Our toy rover has a dummy lamp: a small round piece that plugs into a ring on its body. Please design the plug-in piece.

The ring is 7.5 long, with a 4.9 hole right through and a counterbore 6.2 across and 0.5 deep at each mouth. From its front face as zero, nothing may come out at the back, at 7.5. In front, the piece should look like a small lamp and accept any brick that fits a stud 4.8 across and 1.7 high.

A child pushes it in and pulls it out by hand, many times, and it must not fall out when the toy is shaken. It carries no other load. Indoor use, 20,000 a year.

It must hold by friction yet survive many insertions, so the leg is sprung. I mould it in acetal, which flexes again and again without tiring soon.

The 4.8 shank slides freely in the 4.9 hole. A 1 mm slot, 6.2 long, and a 3.1 bore split it into two prongs with 0.85 walls. Only a ridge 5.0 across near their tips touches the hole, squeezed by 0.05 a side. It lies 5.4 to 6.2 inside the ring, short of the rear counterbore.

A collar 6 across and 0.8 thick seats in the front counterbore and stands out 0.3. Its rear edge is sunk 0.5 deep, so a fingernail can't get under it: the child pinches the stud, which ends 2.0 in front of the ring. The tip ends at 7.4, just inside the back. A flat on the collar, 2.5 from the axis, keeps the gate's mark off the counterbore.

In front is a stud, 4.8 by 1.7, with a 3 mm bore that gives it the look of a lamp.

CAD program (build123d, mm):

```python
"""Lamp pin. z = 0 is the collar's front face, 0.3 in front of the ring's; the leg points to -z, the stud to +z."""

import math
from build123d import *

STUD_D = 4.8
STUD_H = 1.7
STUD_BORE = 3
HOLE_D = 4.9  # the ring's round hole
CBORE_H = 0.8
DRAFT = 0.6
EDGE = 0.15
LEAD_IN = 0.3
AXLE_D = 4.8
AXLE_HEAD_D = 6
PIN_L = 7.7  # from the collar's front face
PIN_BORE = 3.1
PIN_FLAT = 2.5  # from the axis to a flat on the collar, which keeps the gate's vestige off the counterbore
PIN_SLOT = 1
PIN_SLOT_L = 6.2
PIN_RIDGE_D, PIN_RIDGE = 5, (5.7, 6.5)  # only this ridge on the prongs grips: diameter, from, to


def block(length, width, z0, z1, at=((0, 0),), corner=0, taper=0, plane=Plane.XY, mode=Mode.ADD):
    """Rectangles extruded from z0 to z1; they narrow by taper on the way."""
    with BuildSketch(plane.offset(z0)) as outline:
        with Locations(*at):
            RectangleRounded(length, width, corner) if corner else Rectangle(length, width)
    extrude(outline.sketch, amount=z1 - z0, taper=taper, mode=mode)


def posts(d, z0, z1, at=((0, 0),), taper=0, plane=Plane.XY, mode=Mode.ADD):
    """Round posts or holes, d across at z0; they narrow by taper toward z1."""
    far = d - 2 * abs(z1 - z0) * math.tan(math.radians(taper))
    low, high = (d, far) if z1 > z0 else (far, d)
    with Locations(*[plane.location * Pos(x, y, (z0 + z1) / 2) for x, y in at]):
        Cone(low / 2, high / 2, abs(z1 - z0), mode=mode) if taper else Cylinder(d / 2, abs(z1 - z0), mode=mode)


def turned(profile, mode=Mode.ADD):
    """A profile of (radius, z) revolved about z."""
    with BuildSketch(Plane.XZ) as section:
        with BuildLine():
            Polyline(*profile, close=True)
        make_face()
    revolve(section.sketch, Axis.Z, mode=mode)


def pin_collar(z0, z1):
    posts(AXLE_HEAD_D, z0, z1)
    split(bisect_by=Plane.XZ.offset(PIN_FLAT), keep=Keep.BOTTOM)


def pin_leg(side):
    """A hollow leg of a pin: it slides in its hole, and a ridge near the tips of its two prongs springs against the wall."""
    r, ridge, (low, high) = AXLE_D / 2, PIN_RIDGE_D / 2, PIN_RIDGE
    turned([(radius, side * z) for radius, z in ((0, 0), (r, 0), (r, low - 2 * LEAD_IN), (ridge, low), (ridge, high), (r, PIN_L - LEAD_IN), (r - EDGE, PIN_L), (0, PIN_L))])
    block(2 * HOLE_D, PIN_SLOT, side * (PIN_L - PIN_SLOT_L), side * PIN_L, mode=Mode.SUBTRACT)
    posts(PIN_BORE, side * PIN_L, 0, taper=DRAFT, mode=Mode.SUBTRACT)


with BuildPart() as pin:
    pin_collar(-CBORE_H, 0)
    posts(STUD_D, 0, STUD_H)
    fillet(pin.edges().group_by(Axis.Z)[-1], LEAD_IN)
    pin_leg(-1)
    posts(STUD_BORE, 0, STUD_H, mode=Mode.SUBTRACT)

result = pin.part
```
